Through this part a switchgear tank is evacuated and filled with SF6, and it then carries the filling valve for 30 years without a refill, at up to 0.39 bar gauge and -25 to 40 °C. The valve has an M12 x 1.75 stem 12 mm long with a 4 mm bore, a shoulder 19 mm across flats, and under the shoulder an O-ring of 13 mm bore and 2 mm cord. The tank's lid is 2.5 mm stainless 304 with a 16.2 mm hole, whose centre is only 13 mm from where the sheet begins to bend; nothing may hang below the lid, and 2,000 are needed a year.

The lid is too thin to hold an M12 thread, so the thread goes into a turned boss that is welded on. It is 304, like the lid.

A 16 mm spigot, 2.5 mm long, centres the boss in the hole and ends flush inside. Above it the body is 24 mm in diameter, within the 26 mm of flat sheet available.

The body stands 20 mm high. Below the O-ring's seat, that takes 12.5 mm of full thread for the 12 mm stem and 3.5 mm of core hole for the tap's run-out. It also puts the sealing face 20 mm away from the heat of the weld. Below the thread a 6 mm bore leads into the tank, wider than the valve's own 4 mm.

The O-ring lies in a counterbore 17 mm wide and 1.5 mm deep. The valve's shoulder comes down metal to metal on the rim around it, so the 2 mm cord is always squeezed by 0.5 mm, a quarter, however hard the valve is tightened.

The model, in OpenSCAD:

```openscad
// Fill boss.

$fn = 96;

WALL = 2.5;
PITCH = 1.75;  // M12
CORE = 10.2;
FILL_THREAD = [12, 20, 6];  // size, mouth and end
FILL_GLAND = [17, 20, 18.5];
eps = 0.01;

// A hole down from its mouth to its end.
module hole(d, mouth, end) {
    translate([0, 0, end])
        cylinder(d = d, h = mouth - end + eps);
}

// The core hole of a blind thread goes two pitches deeper.
module tapped(d, mouth, end) {
    hole(d, mouth, end);
    hole(CORE, end, end - 2 * PITCH);
}

// A closed profile of [diameter, z], revolved about z.
module turned(profile) {
    rotate_extrude()
        polygon([for (p = profile) [p[0] / 2, p[1]]]);
}

// The valve's shoulder seats on its face, and squeezes an O-ring in the counterbore.
module fill_boss() {
    difference() {
        turned([[6, -WALL], [16, -WALL], [16, 0], [24, 0], [24, 19], [22, 20], [6, 20]]);
        tapped(FILL_THREAD[0], FILL_THREAD[1], FILL_THREAD[2]);
        hole(FILL_GLAND[0], FILL_GLAND[1], FILL_GLAND[2]);
    }
}

fill_boss();
```
